A gear wheel drives the hollow roll shaft in a robot's elbow gearbox. It meshes with a motor pinion of 40 teeth, module 2.5, face 20 mm, at a centre distance of 135 mm.

Positions along the shaft count from the rear face of the pinion's teeth:
- shaft 50 mm, with a key 14 wide that stands 2 mm proud, from 3 to 31;
- a circlip behind the wheel at 0;
- the inner ring of a ball bearing, 50 × 80, at 34, which the wheel must press without touching the rest of the bearing;
- another wheel, 175 across, ending 10 mm behind.

The gearbox has a radius of 95 mm round the shaft. The wheel carries 48 N m at peak and turns at up to 1,620 rpm, in grease, over three shifts. Make 1,000 a year.

From the centre distance, 2 × 135 / 2.5 − 40 leaves 68 teeth. The tips then measure 175 mm and clear the gearbox by 7.5.

The tooth force is small, 48 / 0.085 = 565 N, but the pitch line runs at 14.4 m/s. I take 16MnCr5, turn and hob it with stock on the flanks, case harden it and grind the bore. The flanks are ground last, since hardening distorts them too much for that speed.

The teeth are 20 mm wide, like the pinion's. A hub of 76 mm carries on to 33, so that the whole key bears. Its last millimetre is reduced to 59 and presses only on the bearing's inner ring. With the circlip behind, the wheel is held both ways without a nut.

The keyway runs right through, so it can be broached.

The part in CadQuery (millimetres):

```python
"""Roll wheel."""

import math
import cadquery as cq

KEY_WIDE, KEY_HIGH, KEY_SUNK = 14, 6, 4  # DIN 6885 A
MODULE, BACKLASH = 2.5, 0.15
WRIST_WHEEL = 68
WHEEL_FACE = 20


def polar(r, degrees):
    return (r * math.cos(math.radians(degrees)), r * math.sin(math.radians(degrees)))


EDGE = 0.5


def flank_angle(module, teeth, r):
    """Half the angle that a 20 degree involute tooth spans at radius r."""
    pitch = module * teeth / 2
    base = pitch * math.cos(math.radians(20))
    involute = lambda q: math.tan(math.acos(base / q)) - math.acos(base / q)
    return 90 / teeth + math.degrees(involute(pitch) - involute(max(r, base)) - BACKLASH / 2 / pitch)


def toothed(sketch, module, teeth):
    """Draw the closed outline of the teeth on a workplane."""
    pitch = module * teeth / 2
    root = pitch - 1.25 * module
    radii = (max(root + 0.25 * module, pitch * math.cos(math.radians(20))), pitch, pitch + module)
    foot = flank_angle(module, teeth, radii[0]) + math.degrees(0.15 * module / root)
    sketch = sketch.moveTo(*polar(root, -foot))
    for a in (360 * k / teeth for k in range(teeth)):
        up, down = ([polar(r, a + side * flank_angle(module, teeth, r)) for r in radii[::-side]] for side in (-1, 1))
        sketch = (
            sketch.lineTo(*up[0])
            .threePointArc(up[1], up[2])
            .threePointArc(polar(radii[2], a), down[0])
            .threePointArc(down[1], down[2])
            .lineTo(*polar(root, a + foot))
            .lineTo(*polar(root, a + 360 / teeth - foot))
        )
    return sketch.close()


def tip_d(module, teeth):
    return module * (teeth + 2)


WHEEL_TIP = tip_d(MODULE, WRIST_WHEEL)
HUB, COLLAR, BORE = 76, 59, 50
HUB_END, COLLAR_END = 33, 34
KEYWAY_TOP = BORE / 2 + KEY_HIGH - KEY_SUNK + 0.3

# Profile of (radius, z), with both ends chamfered
blank = (
    cq.Workplane("XZ")
    .polyline([
        (WHEEL_TIP / 2 - EDGE, 0),
        (WHEEL_TIP / 2, EDGE),
        (WHEEL_TIP / 2, WHEEL_FACE),
        (HUB / 2, WHEEL_FACE),
        (HUB / 2, HUB_END),
        (COLLAR / 2, HUB_END),
        (COLLAR / 2, COLLAR_END - EDGE),
        (COLLAR / 2 - EDGE, COLLAR_END),
        (BORE / 2 + EDGE, COLLAR_END),
        (BORE / 2, COLLAR_END - EDGE),
        (BORE / 2, EDGE),
        (BORE / 2 + EDGE, 0),
    ])
    .close()
    .revolve(360, (0, 0, 0), (0, 1, 0))
)

gaps = toothed(cq.Workplane("XY").circle(WHEEL_TIP), MODULE, WRIST_WHEEL).extrude(WHEEL_FACE)

keyway = (
    cq.Workplane("XY", origin=(0, 0, -1))
    .box(KEYWAY_TOP, KEY_WIDE, COLLAR_END + 2, centered=(False, True, False))
)

result = blank.cut(gaps).cut(keyway)
```
